A small diaphragm valve doses chemical vapour in pulses. Its metal diaphragm closes on a soft ring, and this ring is the part to design.

Datum: floor of the ring's pocket in the valve body.

- Pocket: 8.2 mm across, with a 4 mm port in the middle of its floor.
- The pocket's wall is upright to 2.0 mm. Above that a lip is staked inward, to 7.6 mm across at 2.5 mm.
- The closed diaphragm lies at 3.0 mm and lifts 0.6 mm.
- Closing force: 105 N, for long periods, at up to 200 °C.
- Vacuum on either side. Metal-organic vapours, water vapour, solvents.
- It must not lift out when the valve snaps open.
- 80 a year for new valves.

Hot, reactive vapour leaves few soft materials. PFA resists it and can be used to about 260 °C. Under steady load it creeps, so the shape has to keep the pressure low and hold the ring in on all sides.

The sealing land runs from the 4 mm bore to 7.6 mm. That is 33 mm², so 105 N presses with 3.2 MPa.

Below, the ring is 8.26 mm across, a 0.06 mm press fit in the pocket. At 2.0 mm a shoulder slopes in to 7.6 mm at 2.5 mm, and the staked lip lies on this slope. It holds the ring down and stops it from spreading. Only the top 0.5 mm stands free, so the diaphragm meets plastic and never the metal lip.

The bore continues the port without a step. A small chamfer at the foot helps it into the pocket. It's turned from rod in one setting.

The part in CadQuery (millimetres):

```python
"""Pulse valve seat."""

import cadquery as cq

DIAPHRAGM_Z = 30
SEAT_D = 8.2
SEAT_Z = 27
ORIFICE = 4
SEAT_LAND = 7.6
SEAT_SHOULDER = 29
SEAT_RIM_TOP = 29.5
PRESS = 0.06

radius, land = (SEAT_D + PRESS) / 2, SEAT_LAND / 2
shoulder, neck, top = (z - SEAT_Z for z in (SEAT_SHOULDER, SEAT_RIM_TOP, DIAPHRAGM_Z))

result = (
    cq.Workplane("XZ")
    .polyline([
        (ORIFICE / 2, 0),
        (radius - 0.2, 0),
        (radius, 0.2),
        (radius, shoulder),
        (land, neck),
        (land, top),
        (ORIFICE / 2, top),
    ])
    .close()
    .revolve(360, (0, 0, 0), (0, 1, 0))
)
```
